We need the last gear of a robot vacuum's wheel drive, 200,000 a year. It sits on a 5 mm steel axle, knurled there, and must turn it without slipping: 0.12 N m in normal running and 0.4 N m at the peak, at 90 rpm. Along the axle, from the end of the inner bush, the outer bush begins at 7.7 mm and the axle's step down to 4 mm lies at 7.5 mm. A nylon pinion with 12 teeth, module 0.7 and shift +0.3 drives it from 18.2 mm away, between 0.3 and 5.2 mm; the ratio is 3.33:1. Beyond 5.2 mm a larger wheel on the pinion's shaft passes 5.8 mm from the axle's centre. The case leaves a radius of 14.7 mm.

The ratio calls for 40 teeth. Acetal is chosen to run against the nylon pinion, as unlike plastics wear each other less, and at this volume the gear is moulded. A shift of −0.3 answers the pinion's and keeps the 18.2 mm centres.

The peak tooth load is 0.4 N m / 14 mm, or 29 N. Teeth that met their root in sharp corners would have a form factor of only 0.24. On a face 4.4 mm wide that gives about 39 MPa, and such a notch can double it, past acetal's 65. So every tooth has a radius of 0.24 mm on both sides of its root, as much as the straight foot of its flank has room for. It clears the pinion's tips, raises the form factor to 0.29 and brings the stress down to about 32 MPa. The curve itself adds less than half to that, so the peak stays below 48 MPa.

The bore is 4.92 mm, so the axle's knurl bites into it. A hub runs on past the teeth up to the axle's step, and makes the grip 7.35 mm long. It is only 8.4 mm across, because the neighbouring wheel passes close by. Three short ribs on it give the plastic a way in, and they too stay within 5.5 mm of the centre.

A recess 2.4 mm deep leaves web, rim and hub all about 2 mm thick, so the gear shrinks evenly.

The part in CadQuery (millimetres):

```python
"""Output gear. The end of the inner bush, from which the brief measures, lies at z = 1.5."""

from math import acos, cos, degrees, hypot, pi, radians, sin, tan
import cadquery as cq

RIB_DRAFT = 0.5
RIB = 1.6
STAGES = ((0.5, 12, 48), (0.5, 12, 48), (0.7, 12, 40))  # module, pinion, wheel: 53.3 to 1
SHIFT, BACKLASH = 0.3, 0.16  # in modules
GEAR_Z = ((9.8, 12.4), (6.7, 9.3), (2, 6.4))  # faces of the three wheels
GEAR_GATE_R = (2.75, 2.75, 4.7)
GEAR_ROOT_R = 0.24  # the straight foot of a flank, 0.241 long, has room for no more
AXLE_D = 5
AXLE_Z = (-15.5, -8, 9, 13)
BUSHES = ((5, 9, 8, -6.5), (4, 8, 4, 9.2))  # bore, outside, length, z


def polar(r, angle):
    return r * cos(radians(angle)), r * sin(radians(angle))


def rod(d, z0, z1):
    return cq.Workplane("XY", origin=(0, 0, z0)).circle(d / 2).extrude(z1 - z0)


def gear_outline(module, teeth, shift, root_r):
    """Involute teeth, 20 degrees, rounded at their roots. A wheel has a gap on +x."""
    involute = lambda a: tan(a) - a
    pressure, pitch = radians(20), module * teeth / 2
    base, tip, root = pitch * cos(pressure), pitch + module * (1 + shift), pitch - module * (1.25 - shift)
    half = lambda r: degrees((pi / 2 + 2 * shift * tan(pressure) - BACKLASH / 2) / teeth + involute(pressure) - involute(acos(min(base / r, 1))))
    middle = (base + tip) / 2
    step = 360 / teeth
    outline = cq.Workplane("XY").moveTo(*polar(root, step / 2 - half(base)))
    for k in range(teeth):
        at = (k + 0.5) * step
        outline = (
            outline.lineTo(*polar(base, at - half(base)))
            .threePointArc(polar(middle, at - half(middle)), polar(tip, at - half(tip)))
            .lineTo(*polar(tip, at + half(tip)))
            .threePointArc(polar(middle, at + half(middle)), polar(base, at + half(base)))
            .lineTo(*polar(root, at + half(base)))
        )
        if k < teeth - 1:
            outline = outline.lineTo(*polar(root, at + step - half(base)))
    sharp = cq.Face.makeFromWires(outline.close().val())
    return sharp.fillet2D(root_r, [v for v in sharp.Vertices() if hypot(v.X, v.Y) < root + 0.01]).outerWire()


(module, _, teeth), (low, high) = STAGES[2], GEAR_Z[2]

gear = (
    cq.Workplane("XY")
    .add(gear_outline(module, teeth, -SHIFT, GEAR_ROOT_R))
    .toPending()
    .extrude(high - low)
    .translate((0, 0, low))
)
groove = (
    cq.Workplane("XZ")
    .polyline([(4.4, high), (4.5, high - 2.4), (10.6, high - 2.4), (10.8, high)])
    .close()
    .revolve(360, (0, 0, 0), (0, 1, 0))
)
gear = gear.cut(groove)
gear = gear.union(rod(8.4, high - 1, AXLE_Z[2]))
gear = gear.union(rod(7.6, BUSHES[0][3] + BUSHES[0][2] + 0.15, low))

rib_start, rib_end = 3.5, GEAR_GATE_R[2] + 0.7
ribs = (
    cq.Workplane("XY", origin=(0, 0, high - 2.5))
    .polarArray((rib_start + rib_end) / 2, 0, 360, 3)
    .rect(rib_end - rib_start, RIB)
    .extrude(AXLE_Z[2] - (high - 2.5), taper=RIB_DRAFT)
)
gear = gear.union(ribs)
gear = gear.cut(rod(AXLE_D - 0.08, 0, AXLE_Z[2]))  # pressed on the axle's knurl

result = gear
```
